This shaft brings 1.37 N m out of a small servo to a horn with a 25-tooth, 5.9 mm spline and an M3 screw, which needs 4 mm of shaft above the cover's top at z = 13.2, measured along the axis from the body's upper joint. Ball bearings hold it, 4 mm bore at z = -2.5 to 0.5 and 6 mm bore at 9.8 to 12.3, and a hardened 12-tooth pinion, module 0.4, 20 degrees, shifted outward by 0.5 modules, drives it at 9.8 mm centres with teeth from z = 4.0 to 7.6. Above that pinion a 12.3 mm wheel turns on the same axis, and below it the first pinion, 4.5 mm across with its top at z = 3.95, with a 13.86 mm wheel at z = 1.25 to 2.35; a 2.5 mm stop pin must cross the shaft at z = 2.5, and a sensor with a 1.56 mm slit between springy cheeks, open upward at z = -2.7, must follow its angle without slip; 50,000 a year.

Gear, stop, sensor and horn must keep one angle, so I make gear, spline and sensor blade one piece, in 16MnCr5 for the hardened teeth.

The gear has 37 teeth, is 15.2 mm across and 3.3 mm wide, and its teeth are thinned by 0.03 mm for backlash. Beside it the shaft is much thinner, so a cold-headed blank saves most of the bar before turning and hobbing.

The neighbouring wheel leaves a radius of 9.8 - 6.15 = 3.65 mm, so the collar under the upper bearing is 6.8 mm across. The waist below the gear is 5.4 mm, as the first pinion's wheel leaves a radius of 9.8 - 6.93 = 2.87 mm there, and takes the stop pin's hole. Journals of 5.99 and 3.99 mm are ground in one holding, with undercuts at their shoulders for the grinding wheel.

The spline ends in a 5.3 mm neck round the M3 thread. Torsion there is about 52 MPa. The thread's end stays unhardened and is nickel plated.

At the bottom, a blade 1.6 mm thick and 2.2 mm long enters the sensor's slit.

CAD program (CadQuery, mm):

```python
"""Output shaft. The blade's end on z = 0; its flats and the stop pin's hole lie along x."""

import math
import cadquery as cq

LEAD_IN = 0.3
GAP = 0.05  # play between faces that turn on each other, and round pilots
END_PLAY = 0.2  # takes up the tolerances of the mouldings in each stack
MESH_4 = (0.4, 37, 0.5, 0.03)  # module, wheel, shift, backlash
PRESSURE_ANGLE = 20
GEAR_CHAMFER = 0.1
RIM_CHAMFER = 0.3  # under the output gear's teeth: they clear the first pinion's when that rises by its end play
BUSH_L = 1.8
BUSH_SEAT = 1.6
OUTPUT_GEAR_T = 3.3
PINION_1_L = 2.7
PINION_3_L = 5.6
DECK_T = 1
BUSH_PROUD = BUSH_L - BUSH_SEAT
FIRST_Z = DECK_T + BUSH_PROUD + GAP
THIRD_Z = FIRST_Z + PINION_1_L + GAP
OUTPUT_GEAR_Z = THIRD_Z + 2 * GAP
STACK_Z = THIRD_Z + PINION_3_L
CEILING_Z = STACK_Z + END_PLAY  # faces of the upper bushes and the upper bearing
UPPER_BEARING, LOWER_BEARING = (6, 10, 2.5), (4, 10, 3)  # MR106 and MR104, static ratings 218 and 272 N: bore, outside, width
SLIP = 0.01  # the journals slide into the inner rings
COLLAR_D, WAIST_D, UNDERCUT_W, UNDERCUT_DEPTH = 6.8, 5.4, 0.5, 0.15  # the inner rings' shoulders
SPLINE_D, SPLINE_ROOT_D, SPLINE_TEETH, SPLINE_LAND = 5.9, 5.4, 25, 0.1  # 25T servo spline, 90 degree serrations
SPLINE_TOP, SPLINE_L, SPLINE_CHAMFER = 17.2, 4.2, 0.3
HORN_THREAD, HORN_DEPTH, HORN_DRILL, HORN_DRILL_DEPTH, HORN_SINK_D = 3, 5, 2.5, 7, 3.7  # M3 horn screw
BLADE_D, BLADE_T, BLADE_L = 3.4, 1.6, 2.2  # turns the potentiometer; the stop pin's hole is drilled from its flats
STOP_PIN_D = 2.5
STOP_PIN_Z = 2.5
SHOULDER_Z = 0.5  # top of the lower bearing
LOWER_BEARING_Z = SHOULDER_Z - LOWER_BEARING[2]
SHAFT_Z = LOWER_BEARING_Z - BLADE_L
UNDERCUTS = [(LOWER_BEARING[0] - 2 * UNDERCUT_DEPTH, SHOULDER_Z - UNDERCUT_W), (UPPER_BEARING[0] - 2 * UNDERCUT_DEPTH, STACK_Z), (SPLINE_ROOT_D - 2 * GAP, SPLINE_TOP - SPLINE_L - UNDERCUT_W)]


def wheel_d(mesh):
    module, teeth, shift, _ = mesh
    return module * (teeth + 2 - 2 * shift)


def tooth_gaps(mesh, length):
    """The gaps of a mesh's involute wheel, with a tooth on +x."""
    module, teeth, shift, backlash = mesh
    pressure = math.radians(PRESSURE_ANGLE)
    base_r, root_r = module * teeth / 2 * math.cos(pressure), module * (teeth / 2 - 1.25 - shift)
    tip_r = wheel_d(mesh) / 2
    half_tooth = (math.pi / 2 - 2 * shift * math.tan(pressure) - backlash / module) / teeth + math.tan(pressure) - pressure

    def flank(r, side):
        roll = math.acos(min(base_r / r, 1))
        turn = math.pi / teeth - half_tooth + math.tan(roll) - roll
        return r * math.cos(turn), side * r * math.sin(turn)

    left, right = ([flank(base_r + (tip_r - base_r) * k * k / 16, side) for k in range(5)] for side in (1, -1))
    gap = (
        cq.Workplane("XY")
        .moveTo(*flank(root_r, 1))
        .lineTo(*left[0])
        .spline(left[1:], includeCurrent=True)
        .lineTo(tip_r + module, 0)
        .lineTo(*right[-1])
        .spline(right[-2::-1], includeCurrent=True)
        .lineTo(*flank(root_r, -1))
        .threePointArc((root_r, 0), flank(root_r, 1))
        .close()
        .extrude(length)
        .val()
    )
    return cq.Workplane("XY").polarArray(0, 180 / teeth, 360, teeth).eachpoint(lambda loc: gap.moved(loc))


def turned(profile):
    """A solid of revolution about z from (radius, z) corners."""
    return cq.Workplane("XZ").polyline(profile).close().revolve(360, (0, 0, 0), (0, 1, 0))


def shaft_profile():
    """(radius, z) corners from each end to the gear's rim: blade, lower journal and waist; spline, upper journal and collar."""
    blade, waist, rim, collar, spline = (d / 2 for d in (BLADE_D, WAIST_D, wheel_d(MESH_4), COLLAR_D, SPLINE_D))
    lower, upper = ((bearing[0] - SLIP) / 2 for bearing in (LOWER_BEARING, UPPER_BEARING))
    c, gear_top, upper_top = GEAR_CHAMFER, OUTPUT_GEAR_Z + OUTPUT_GEAR_T, CEILING_Z + UPPER_BEARING[2]
    lower_half = [(blade - LEAD_IN, SHAFT_Z), (blade, SHAFT_Z + LEAD_IN), (blade, LOWER_BEARING_Z), (lower, LOWER_BEARING_Z + LEAD_IN), (lower, SHOULDER_Z),
                  (waist, SHOULDER_Z), (waist, OUTPUT_GEAR_Z), (rim - RIM_CHAMFER, OUTPUT_GEAR_Z), (rim, OUTPUT_GEAR_Z + RIM_CHAMFER)]
    upper_half = [(spline - SPLINE_CHAMFER, SPLINE_TOP), (spline, SPLINE_TOP - SPLINE_CHAMFER), (spline, SPLINE_TOP - SPLINE_L - UNDERCUT_W), (upper, upper_top), (upper, STACK_Z),
                  (collar, STACK_Z), (collar, gear_top), (rim - c, gear_top), (rim, gear_top - c)]
    return [[(r, z - SHAFT_Z) for r, z in half] for half in (lower_half, upper_half)]


def spline_outline():
    """Root and crest lands of each serration in turn, with a tooth on +x."""
    root, crest, pitch = SPLINE_ROOT_D / 2, SPLINE_D / 2, 2 * math.pi / SPLINE_TEETH
    tooth = [(root, (SPLINE_LAND / root - pitch) / 2), (crest, -SPLINE_LAND / crest / 2), (crest, SPLINE_LAND / crest / 2), (root, (pitch - SPLINE_LAND / root) / 2)]
    return [(r * math.cos(k * pitch + turn), r * math.sin(k * pitch + turn)) for k in range(SPLINE_TEETH) for r, turn in tooth]


length = SPLINE_TOP - SHAFT_Z
lower_half, upper_half = shaft_profile()
shaft = turned([(0, 0), *lower_half, *upper_half[::-1], (0, length)])
shaft = shaft.cut(tooth_gaps(MESH_4, length))

serrations = (
    cq.Workplane("XY", origin=(0, 0, length))
    .circle(COLLAR_D / 2)
    .polyline(spline_outline())
    .close()
    .extrude(-SPLINE_L)
)
shaft = shaft.cut(serrations)

for d, z in UNDERCUTS:
    shaft = shaft.cut(cq.Workplane("XY", origin=(0, 0, z - SHAFT_Z)).circle(COLLAR_D / 2).circle(d / 2).extrude(UNDERCUT_W))

shaft = (
    shaft.faces(">Z").workplane(origin=(0, 0, 0))
    .cskHole(HORN_THREAD, HORN_SINK_D, 90, HORN_DEPTH)
    .faces(">Z").workplane(origin=(0, 0, 0))
    .hole(HORN_DRILL, HORN_DRILL_DEPTH)
)

flats = (
    cq.Workplane("YZ")
    .polyline([(BLADE_T / 2 - LEAD_IN, 0), (BLADE_D, 0), (BLADE_D, BLADE_L), (BLADE_T / 2, BLADE_L), (BLADE_T / 2, LEAD_IN)])
    .close()
    .extrude(BLADE_D, both=True)
    .mirror("XZ", union=True)
)
stop_pin_hole = cq.Workplane("YZ", origin=(0, 0, STOP_PIN_Z - SHAFT_Z)).circle(STOP_PIN_D / 2).extrude(WAIST_D, both=True)

result = shaft.cut(flats).cut(stop_pin_hole)
```
